An operator hangs a robot's hand-held panel on a cabinet door with one hand and lifts it off again without a catch. One of these parts goes on the panel's flat back and one on the door's flat front, which is 330 mm wide; each wall has two 4.5 mm holes on a level line, 180 mm apart. Measured from the panel's back, a hand grip stands out 36 mm and needs room in front of the door. Panel and cable pull down with about 30 N. With two in each product, 2,000 are needed a year.

Two equal Z rails hook into each other, so one part serves both walls. Each is cut from 2 mm 5052-H32, bent twice and powder coated.

The grip sets the height. Each rail is 24 mm high, with 22 mm free behind its lip. The two lips stay hooked while the walls are up to 44 mm apart, and the grip needs 36, so 8 mm remain as play. The hanging panel leans in by that much, until its grip rests on the door. The lip reaches 16 mm past the web's middle, deep enough to find without looking.

At 240 mm the rail is wide enough to keep the panel level. Its two Ø4.5 holes are 12 mm from the web, where a screwdriver still reaches them. The load is slight: 30 N × 23 mm = 0.7 N m, or 4 MPa across that width. The alloy takes the 2 mm inner bend radius at this thickness.

CAD program (build123d, mm):

```python
"""Pendant hanger."""

from build123d import *

HANGER = (240, 24)
HANGER_SHEET = 2
HANGER_SCREWS = 180


def strip(points, thickness, radius, plane=Plane.XY):
    """The section of a bent sheet, from the corners of its middle line and the inner bend radius."""
    with BuildSketch(plane) as sketch:
        with BuildLine() as middle:
            FilletPolyline(*points, radius=radius + thickness / 2)
        trace(middle.line, thickness)
    return sketch.sketch


BEND = 2
HANGER_LINE = [(-20, -HANGER_SHEET / 2), (0, -HANGER_SHEET / 2), (0, HANGER_SHEET / 2 - HANGER[1]), (16, HANGER_SHEET / 2 - HANGER[1])]
HANGER_HOLES = [(-12, side * HANGER_SCREWS / 2) for side in (-1, 1)]

with BuildPart() as part:
    extrude(strip(HANGER_LINE, HANGER_SHEET, BEND, Plane.XZ), HANGER[0] / 2, both=True)
    with Locations(*HANGER_HOLES):
        Cylinder(2.25, 4 * HANGER_SHEET, mode=Mode.SUBTRACT)

result = part.part
```
